This is the inboard half of a toy car's gearbox case. The datum is the output shaft's axis at the seam; x points to the motor, z inboard.

- Standard outline: x from -11.2 to 26.4, 22.4 mm wide, outer face at z = 9.4
- Mounting holes: 3 mm, at x = 20.6, y = ±8.75; a collar, 8.6 mm long in x, presses two 3.08 mm pegs into them from inboard, and its barbs hook over the other half
- Output shaft: 5.4 mm, turning at 120 rpm, 5 N sideways
- Fixed gear pin: 2 mm, at x = 11.5, ending at z = 8.4
- Crown gear on that pin: flat face at z = 4.3; its mesh, 6.5 mm further toward the motor, pushes it inboard with under 1 N
- Motor: 20 mm across, 15 mm across flats in z, front face at x = 28, with a 6 mm nose 1.6 mm long
- Elastic strap: pulls the motor in with 5 N on this half, 32 mm from the datum
- Other half: 1.7 mm pegs at x = -8.3, y = ±8.3; 2 mm tapping screws at x = 22.8, y = ±5, reaching 6.4 mm past the seam

80,000 a year; greased inside.

The shell must place bearings, pin and motor accurately, so I mould it in ABS, which shrinks little and takes tapping screws. The box's walls are 1.3 mm, but for the one between gears and motor, which is about 2.9 mm; the motor neck's are about 1.1 mm.

The output shaft runs in a plain 5.6 mm bore. A ring inside thickens the wall there to 1.8 mm, so 5 N gives only 5 / (5.4 x 1.8) = 0.5 MPa.

A boss holds the gear pin in a 2.1 mm bore and ends 0.03 mm short of the crown gear's flat face. The mesh pushes off centre and would tilt the gear, so a small pad stands under the mesh at the same height.

The motor rests in a half neck that runs to x = 38.5, shaped to its flats so that it can't turn. A hook on the neck takes the strap; a window under its lip lets the mould core form it without a slide. Screw bosses have 1.6 mm pilot holes, 7.5 mm deep. Two 1.8 mm holes take the other half's pegs.

CAD program (CadQuery, mm):

```python
"""Inner shell."""

from math import radians, tan
import cadquery as cq

DRAFT, BORE_DRAFT, LAND = 1, 0.6, 2.9  # a land is the straight length that locates a pin or peg in a moulded seat
PILOT_D = 1.6
CASE_NOSE, CASE_END, CASE_H, CASE_W, CASE_WALL, CASE_CORNER = 11.2, 26.4, 22.4, 18.8, 1.3, 4
TAB_L, TAB_W, TAB_T, TAB_HOLE = 5, 5, 1.4, 2.4
NECK_END, NECK_D, NECK_W = 38.5, 22.2, 17.4
HOOK_X, HOOK_W, HOOK_T, HOOK_LIP = 32, 5, 1.4, 1.2
MOUNT_X, MOUNT_PITCH, MOUNT_D = 20.6, 17.5, 3  # TT mounting holes
CASE_SCREWS = [(22.8, -5), (22.8, 5)]
CASE_PEGS, PEG_D = [(-8.3, -8.3), (-8.3, 8.3)], 1.8
SHAFT_D = 5.4
MOTOR_X = 28
MOTOR_D = 20
MOTOR_AF = 15
MOTOR_NOSE_D = 6
MODULE = 0.5
SMALL_TEETH = 13
LARGE_TEETH = 33
CROWN_TOOTH = [(6, 0.59, 0.15, 1.2), (6.5, 0.78, 0.14, 1.1), (7.1, 0.86, 0.15, 1)]
CROWN_SEAT, CROWN_PAD_D = 0.03, 1.8  # the tooth force seats the crown gear on its boss, and on a pad under the mesh
GEAR_CENTRES = MODULE * (SMALL_TEETH + LARGE_TEETH) / 2
PIN_D = 2
RUNNING = 0.2
LOCATING = 0.1
CROWN_Z = (-4.3, -2.85, 1.6)  # underside, top of the wheel, top of the small gear
IDLER_PIN_Z = -8.4
STRAP_T = 0.8
COLLAR_L = 8.6


def turned(outline):
    """A solid of revolution through the points (radius, height)."""
    return cq.Workplane("XZ").polyline(outline).close().revolve(360, (0, 0, 0), (0, 1, 0))


def cone(bottom_r, top_r, height):
    return turned([(0, 0), (bottom_r, 0), (top_r, height), (0, height)])


def lean(depth):
    return depth * tan(radians(BORE_DRAFT))


def core_pin(d, tip, root, land=0):
    """A moulded hole along z: d across at its tip and over the land, drafted from there to its root."""
    knee = tip + (land if root > tip else -land)
    return turned([(0, tip), (d / 2, tip), *([(d / 2, knee)] if land else []), (d / 2 + lean(abs(root - knee)), root), (0, root)])


def placed(solid, spots):
    """Copies of the solid at the spots."""
    return cq.Workplane().pushPoints(spots).eachpoint(lambda spot: solid.val().moved(spot))


ROOM_Z = CASE_W / 2 - CASE_WALL
BULKHEAD_X = CASE_END - CASE_WALL


def flatted(d, side):
    """A cylinder along x, trimmed to its side view (x, z)."""
    return (
        cq.Workplane("XZ").polyline(side).close().extrude(CASE_H, both=True)
        .intersect(cq.Workplane("YZ").circle(d / 2).extrude(2 * NECK_END))
    )


def case_outline(inset, end):
    return (
        cq.Sketch()
        .push([((inset - CASE_NOSE + end) / 2, 0)])
        .rect(CASE_NOSE - inset + end, CASE_H - 2 * inset)
        .reset()
        .vertices("<X")
        .fillet(CASE_CORNER - inset)
    )


def half_case():
    """What the two shells share: seam at z = 0, outside at +z."""
    mounts = [(MOUNT_X, way * MOUNT_PITCH / 2) for way in (-1, 1)]

    bosses = (
        cq.Workplane("XY", origin=(0, 0, ROOM_Z + 0.1))
        .polyline([(MOUNT_X, 10.4), (MOUNT_X, 7.5), (22.8, 4.5), (BULKHEAD_X + 0.5, 4.5), (BULKHEAD_X + 0.5, 10.4)]).close()
        .polyline([(-10.4, 6.7), (-6.7, 10.4), (-8.7, 10), (-10, 8.7)]).close()
        .extrude(-ROOM_Z - 0.1, taper=BORE_DRAFT)
        .mirror("XZ", union=True)
    )
    for spots, d in ((mounts, MOUNT_D + 2.1), (CASE_SCREWS, 4.4), (CASE_PEGS, PEG_D + 2)):
        bosses = bosses.union(placed(cone(d / 2, d / 2 + 0.15, ROOM_Z + 0.1), spots))
    bosses = (
        bosses
        .cut(placed(core_pin(1.3, ROOM_Z + 0.1, 0), [(24, way * 8.4) for way in (-1, 1)]))
        .intersect(cq.Workplane().placeSketch(case_outline(CASE_WALL / 2, CASE_END - CASE_WALL / 2)).extrude(CASE_W))
    )

    seat_x, seat_z = MOTOR_X - lean(MOTOR_AF / 2), (MOTOR_AF + LOCATING) / 2
    motor_seat = flatted(MOTOR_D + LOCATING, [
        (seat_x - lean(seat_z), -seat_z), (NECK_END + 1, -seat_z), (NECK_END + 1, seat_z), (seat_x + lean(seat_z), seat_z),
    ])
    neck = flatted(NECK_D, [
        (BULKHEAD_X, 0), (NECK_END, 0), (NECK_END - NECK_W / 2 * tan(radians(DRAFT)), NECK_W / 2), (BULKHEAD_X, NECK_W / 2),
    ])

    block = cq.Workplane().placeSketch(case_outline(0, CASE_END)).extrude(CASE_W / 2, taper=DRAFT)
    # square edges for the collar, whose barbs hook over the other half's
    ledge = block.intersect(cq.Workplane(origin=(MOUNT_X, 0, 0)).box(COLLAR_L - 0.4, 2 * CASE_H, 2 * CASE_W))
    case_room = cq.Workplane().placeSketch(case_outline(CASE_WALL, BULKHEAD_X)).extrude(ROOM_Z, taper=DRAFT)

    tab = (
        cq.Workplane(origin=(-CASE_NOSE - TAB_L, 0, 0))
        .box(TAB_L + 0.5, TAB_W, TAB_T, centered=(False, True, False))
        .edges("|Z and <X").fillet(2)
        .cut(cq.Workplane(origin=(-CASE_NOSE - TAB_L / 2, 0, 0)).circle(TAB_HOLE / 2).extrude(TAB_T))
    )

    part = (
        block.faces(">Z").edges().fillet(1)
        .union(ledge)
        .union(neck)
        .union(tab)
        .cut(case_room)
        .union(bosses)
        .cut(motor_seat)
        .cut(cq.Workplane("YZ", origin=(BULKHEAD_X - 0.3, 0, 0))
             .circle((MOTOR_NOSE_D + LOCATING) / 2).extrude(MOTOR_X - BULKHEAD_X + 0.3))
    )

    # strap hook, with a window under its lip for the core
    lip = NECK_W / 2 + STRAP_T + 0.15
    hook = (
        cq.Workplane("XZ")
        .polyline([(HOOK_X, NECK_W / 2), (HOOK_X + HOOK_T + 0.1, NECK_W / 2), (HOOK_X + HOOK_T, lip + 0.5), (HOOK_X + HOOK_T - 0.5, lip + 1),
                   (HOOK_X - HOOK_LIP, lip + 1), (HOOK_X - HOOK_LIP, lip), (HOOK_X, lip)])
        .close()
        .extrude(HOOK_W / 2, both=True)
    )
    part = (
        part
        .cut(cq.Workplane(origin=(HOOK_X - HOOK_LIP / 2, 0, NECK_W / 2)).box(HOOK_LIP, HOOK_W + 0.6, 4))
        .union(hook)
    )

    # plain bearing of the output shaft
    return (
        part
        .union(cq.Workplane(origin=(0, 0, ROOM_Z - 0.5)).circle(SHAFT_D / 2 + 1.4).extrude(0.5))
        .cut(placed(core_pin(MOUNT_D, CASE_W / 2, 0), mounts))
        .cut(cq.Workplane().circle((SHAFT_D + RUNNING) / 2).extrude(CASE_W, both=True))
    )


def make_inner_shell():
    """Seam at z = 0, and z points inboard; CROWN_Z and IDLER_PIN_Z count the other way."""
    seat_z = CROWN_SEAT - CROWN_Z[0]
    boss_h = ROOM_Z + CROWN_Z[0] + 0.1
    return (
        half_case()
        .union(cone(2.1, 2.2, boss_h).translate((GEAR_CENTRES, 0, seat_z)))
        .union(cone(CROWN_PAD_D / 2 - 0.1, CROWN_PAD_D / 2, boss_h).translate((GEAR_CENTRES + CROWN_TOOTH[1][0], 0, seat_z)))
        .cut(core_pin(PIN_D + LOCATING, -IDLER_PIN_Z, -CROWN_Z[0], LAND).translate((GEAR_CENTRES, 0, 0)))
        .cut(cq.Workplane().pushPoints(CASE_PEGS).circle(PEG_D / 2).extrude(LAND))
        .cut(placed(core_pin(PILOT_D, 7.5, 0), CASE_SCREWS))
    )


result = make_inner_shell()
```
